The drone's generator set hangs between the side rails in two identical carriers, one at each end. You design the carrier.

Datum: craft centreline, the carrier's own middle, underside of the rails. Each rail's underside runs from x 126 to 166 and has M5 nuts at x 146, y ±11. Two rubber mounts, 25 mm across with M6 threads, stand on the carrier at x ±88; their lower faces are at z −105. On the front carrier a heat shield's cheeks lie against the outer sides at x ±121, each held by two M5 screws at z −57 and −87. These screws go in from outside, where no spanner reaches the inner side.

Take 70 N on each mount: weight of the 6.5 kg set, doubled on landing, plus engine torque. Hot air, oil and constant vibration. 300 a year, all alike.

The mounts sit 105 mm below the rails, so the carrier has to reach down, across and up again. One strip bent to a hat section does this without a weld, which constant vibration would try first.

I use 5052 sheet, 3 mm thick and 40 mm wide, with 3 mm bend radii.

- Floor: each mount is 30 mm from the leg. 70 N makes 2.1 N m, and with the 6.6 mm hole taken off about 42 MPa.
- Flanges: the screws are about 26 mm outside the leg. Through the pair of holes the stress is about 44 MPa.

Both are well below the sheet's yield of some 190 MPa, as they should be under vibration.

The legs' outer faces stand at x ±121, where the shield's cheeks lie flat. Their 6.4 mm holes take press-in M5 nuts, so the shield's screws need no second tool. Both carriers get these holes and stay interchangeable.

The rail holes are 6 mm for M5, because four bends add up their errors across the width.

CAD program (FreeCAD, mm):

```python
"""Cradle strap. The rails' underside, z 0 in the brief, lies at z 525 here."""

import FreeCAD as App
import Part
from FreeCAD import Vector

DOWN = (0, 0, -1)
BOTH = (-1, 1)
CORNERS = [(-1, -1), (1, -1), (-1, 1), (1, 1)]
CLEAR = {3: 3.4, 4: 4.5, 5: 5.5, 6: 6.6, 8: 8.4}
CLINCH = {4: (5.4, 7.9), 5: (6.4, 8.7)}  # shank, body
AXIS_Z = 550
BODY_X = 166
RAIL_H = 50
RAIL_W = 40
RAIL_Z0 = AXIS_Z - RAIL_H / 2
RAIL_X = BODY_X - RAIL_W / 2
ENGINE_Z = 400
ENGINE_PAD = 40
STRAP = 3
STRAP_W = 40
STRAP_X = 121
STRAP_SCREW = 11
BEARER_X = 88
MOUNT_H = 20
STRAP_Z = ENGINE_Z + ENGINE_PAD - MOUNT_H
SHIELD_SCREWS_Z = (438, 468)


def outline(y, *points):
    """A closed face at y through (x, z) or (x, z, corner radius). Rounded corners are right angles; the last point is sharp."""
    corners = [Vector(p[0], y, p[1]) for p in points]
    edges = []
    last = corners[-1]
    for i, (point, corner) in enumerate(zip(points, corners)):
        if len(point) == 2:
            edges.append(Part.LineSegment(last, corner).toShape())
            last = corner
            continue
        radius = point[2]
        back = (corners[i - 1] - corner).normalize()
        ahead = (corners[i + 1] - corner).normalize()
        start, end = corner + back * radius, corner + ahead * radius
        inward = back + ahead
        middle = corner + inward * (radius - radius / inward.Length)
        edges.append(Part.LineSegment(last, start).toShape())
        edges.append(Part.Arc(start, middle, end).toShape())
        last = end
    return Part.Face(Part.Wire(edges))


def drill(d, at, along, depth):
    """A cutter for a through hole from its mouth, 0.5 longer at each end."""
    along = Vector(*along)
    return Part.makeCylinder(d / 2, depth + 1, Vector(*at) - along * 0.5, along)


top, low = RAIL_Z0, STRAP_Z
leg = STRAP_X - STRAP
section = outline(
    -STRAP_W / 2,
    (-BODY_X, top),
    (-leg, top, 2 * STRAP),
    (-leg, low, STRAP),
    (leg, low, STRAP),
    (leg, top, 2 * STRAP),
    (BODY_X, top),
    (BODY_X, top - STRAP),
    (STRAP_X, top - STRAP, STRAP),
    (STRAP_X, low - STRAP, 2 * STRAP),
    (-STRAP_X, low - STRAP, 2 * STRAP),
    (-STRAP_X, top - STRAP, STRAP),
    (-BODY_X, top - STRAP),
)
strap = section.extrude(Vector(0, STRAP_W, 0))

holes = [drill(CLEAR[5] + 0.5, (a * RAIL_X, b * STRAP_SCREW, top), DOWN, STRAP) for a, b in CORNERS]
holes += [drill(CLEAR[6], (a * BEARER_X, 0, low), DOWN, STRAP) for a in BOTH]
holes += [drill(CLINCH[5][0], (a * STRAP_X, 0, z), (-a, 0, 0), STRAP) for a in BOTH for z in SHIELD_SCREWS_Z]

result = strap.cut(holes)
Part.show(result)
```
